Each of a drone's four control flaps is worked by a small servo through a link that lies in the open under the surface. The link joins two holes of 1.55 mm, 60 mm apart in one plane, one in the flap's horn 15 mm from its hinge and one in the servo's arm 11 mm from its shaft; both levers are 2 mm thick, the servo's case stands on one side of them, and a push-on keeper 1.5 mm thick goes on each end there. The flap swings 20° each way, a stalled servo pushes or pulls with 36 N, free play at the flap should stay under half a degree, and 2,000 links are needed a year, for dry weather and dust.

A length of wire with both ends bent over makes its own pivots, so there are no clevises to buy or wear. At 2,000 a year it is quick to bend, in stainless spring steel 301.

Buckling sets the thickness. Over 60 mm, 1.5 mm wire holds π² × 190,000 × 0.2485 / 60² = 129 N, against 36. Wire of 1 mm would hold 26 N and give way at stall.

The long run lies 3.5 mm from the levers' middle plane, on the side away from the servo. That offset bends the wire with 36 × 3.5 = 126 N mm, about 380 MPa, when the servo pulls. When it pushes, the wire bows and the moment grows 1 / cos(90° × √(36 / 129)) = 1.48 times, to 187 N mm or about 560 MPa, which is still well within spring wire. The bends have an inside radius of 1.5 mm, one wire thickness.

Each end reaches 3.5 mm past the levers' middle plane, enough for the keeper. In the 1.55 mm holes the play is 0.05 mm at each end, so the flap can move 0.1 / 15 rad, or 0.4°.

CAD program (OpenSCAD, mm):

```openscad
// Pushrod. Lies under the hinge line, with both ends bent through the horn and the servo's arm.

$fn = 96;

PUSHROD = 60;
WIRE = 1.5;
ROD_OFFSET = 3.5;
PUSHROD_BEND = 2.25;
PUSHROD_END = -3.5;

eps = 0.01;

// One end: the leg along x and the bend that turns it down into the rod
module bent_end() {
    translate([PUSHROD_END, 0, 0])
        rotate([0, 90, 0])
            cylinder(d = WIRE, h = ROD_OFFSET - PUSHROD_BEND - PUSHROD_END + eps);

    translate([ROD_OFFSET - PUSHROD_BEND, -PUSHROD_BEND, 0])
        rotate_extrude(angle = 90)
            translate([PUSHROD_BEND, 0])
                circle(d = WIRE);
}

module rod() {
    translate([0, -PUSHROD / 2, 0]) {
        // The straight run between the bends
        translate([ROD_OFFSET, 0, 0])
            rotate([90, 0, 0])
                cylinder(d = WIRE, h = PUSHROD - 2 * PUSHROD_BEND + 2 * eps, center = true);

        for (side = [0, 1])
            mirror([0, side, 0])
                translate([0, PUSHROD / 2, 0])
                    bent_end();
    }
}

rod();
```
